Behind a robot's face sits a small depth camera that watches the floor ahead. It needs a holder that gives it the right angle.

The holder sits on a flat aluminium plate with a 34 mm hole. Take the hole's centre, on the face that the holder sits on, as origin, x across, y up along the plate and z out of it. The plate has two M3 threads at (±14, -41). The camera is 74 x 20 x 20 mm and weighs 50 g. The middle of its back face must lie at y -12.5 and z 9.7, with the camera tipped 33.25° downward from the plate's normal. It has two M3 threads in its back, 60 mm apart on its long axis, and its cable enters from below. Frame members stand at each side, 90 mm apart. Only the camera's own weight and the robot's jolts act on it. We build 300 robots a year, with one each.

What matters here is an angle, not strength: a 50 g camera must look 33.25° down from the plate's normal. One bend in a strip sets that angle, so the part is cut from 2 mm aluminium 5052-H32, which bends without cracking, and needs no coating indoors.

The foot lies flat on the plate and holds the two M3 screws at y -41. The bend comes at about y -24, some 17 mm above the screws, so their heads and a key have room. From there the seat rises at 33.25° and carries the camera's back at the height asked for. The strip is 74 mm wide, as wide as the camera, which leaves 8 mm to the frame at each side. The camera's screws go in from behind the seat, where only about 8 mm is free above the plate, so the camera is fitted to the bracket first. All four holes are 3.4 mm.

The part in build123d (millimetres):

```python
"""Face camera bracket.

The loop is the arch of the robot's upper body, seen from the side. The bracket's z counts
from the loop's inner face, so the plate's face, where the brief's z starts, is at z = 6.
"""

import math
from build123d import *

CLEAR = {3: 3.4, 4: 4.5, 5: 5.5, 6: 6.6, 8: 9}  # ISO 273 medium
LOOP_TOP = 1169
LOOP = [(60, 120, 78), (64, 380, 87), (50, 1550, 93.7), (50, 350, 104), (5.5, 124, 143), (12, 0, 143)]
TOP_FLAT, FACE_FLAT, UPPER_FLAT, LOWER_FLAT = range(4)
LINER_T = 2
POD_ROWS = [(-242, 140, 1040, 1102, 17), (-228, 155, 1004, 1106, 20), (-160, 178, 985, 1117, 24)]
LENS_Z = 1021
CROSS_T = 4
CAMERA_BRACKET_T, CAMERA_SCREW_X, FACE_CAMERA_BACK = 2, 30, 35
CAMERA_BRACKET_SCREWS = [(-14, -41), (14, -41)]
FRAME_FACE = LINER_T + CROSS_T


def sin(degrees):
    return math.sin(math.radians(degrees))


def cos(degrees):
    return math.cos(math.radians(degrees))


def tan(degrees):
    return math.tan(math.radians(degrees))


def loop_nodes(out=0):
    """(y, z, heading) at the ends of the loop's flats and arcs, so far outside its inner face."""
    y, z, heading = 0, LOOP_TOP + out, 0
    nodes = [(y, z, heading)]
    for flat, radius, reached in LOOP:
        y, z = y - flat * cos(heading), z - flat * sin(heading)
        nodes.append((y, z, heading))
        if radius:
            y, z, heading = y - (radius + out) * (sin(reached) - sin(heading)), z + (radius + out) * (cos(reached) - cos(heading)), reached
            nodes.append((y, z, heading))
    return nodes


def station(flat):
    """The middle of a flat of the front half: on the inner face, Z outward, Y upward."""
    a, b = loop_nodes()[2 * flat : 2 * flat + 2]
    return Pos(0, (a[0] + b[0]) / 2, (a[1] + b[1]) / 2) * Rot(a[2], 0, 0)


FACE = station(FACE_FLAT)
POD_CHIN_LEAN = math.degrees(math.atan2(POD_ROWS[1][0] - POD_ROWS[0][0], POD_ROWS[0][2] - POD_ROWS[1][2]))
POD_CHIN = Pos(0, POD_ROWS[0][0] + (POD_ROWS[0][2] - LENS_Z) * tan(POD_CHIN_LEAN), LENS_Z) * Rot(90 + POD_CHIN_LEAN, 0, 0)


def inset(points, by):
    """A polyline moved to its left by so much."""
    ways = [(Vector(b) - Vector(a)).normalized() for a, b in zip(points, points[1:])]
    lefts = [Vector(-w.Y, w.X) for w in ways]
    return [tuple(Vector(p) + (a + b) * (by / (1 + a.dot(b))))[:2] for p, a, b in zip(points, [lefts[0], *lefts], [*lefts, lefts[-1]])]


def folded(points, thickness, width):
    """A strip along X, bent to a line in YZ. The metal lies to the left of the line; inside radii are one thickness."""
    other = inset(points, thickness)
    with BuildPart() as strip:
        with BuildSketch(Plane.YZ) as profile:
            Polygon(*points, *other[::-1], align=None)
            for before, corner, after, facing in zip(points, points[1:], points[2:], other[1:]):
                left = (Vector(corner) - Vector(before)).cross(Vector(after) - Vector(corner)).Z > 0
                fillet(profile.vertices().sort_by_distance(corner)[0], thickness * (2 if left else 1))
                fillet(profile.vertices().sort_by_distance(facing)[0], thickness * (1 if left else 2))
        extrude(amount=width / 2, both=True)
    return strip.part


FACE_CAMERA = POD_CHIN * Pos(0, 0, -FACE_CAMERA_BACK)

seat = FACE.inverse() * FACE_CAMERA * Pos(0, 0, -CAMERA_BRACKET_T)
middle, tip = seat.position, (seat * Pos(0, 11)).position
knee = middle.Y - (middle.Z - FRAME_FACE) * (tip.Y - middle.Y) / (tip.Z - middle.Z)
with BuildPart() as bracket:
    add(folded([(CAMERA_BRACKET_SCREWS[0][1] - 6, FRAME_FACE), (knee, FRAME_FACE), (tip.Y, tip.Z)], CAMERA_BRACKET_T, 2 * CAMERA_SCREW_X + 14))
    with Locations(*[Pos(x, y, FRAME_FACE) for x, y in CAMERA_BRACKET_SCREWS], *[seat * Pos(x, 0) for x in (-CAMERA_SCREW_X, CAMERA_SCREW_X)]):
        Hole(CLEAR[3] / 2, CAMERA_BRACKET_T + 1)

result = bracket.part
```
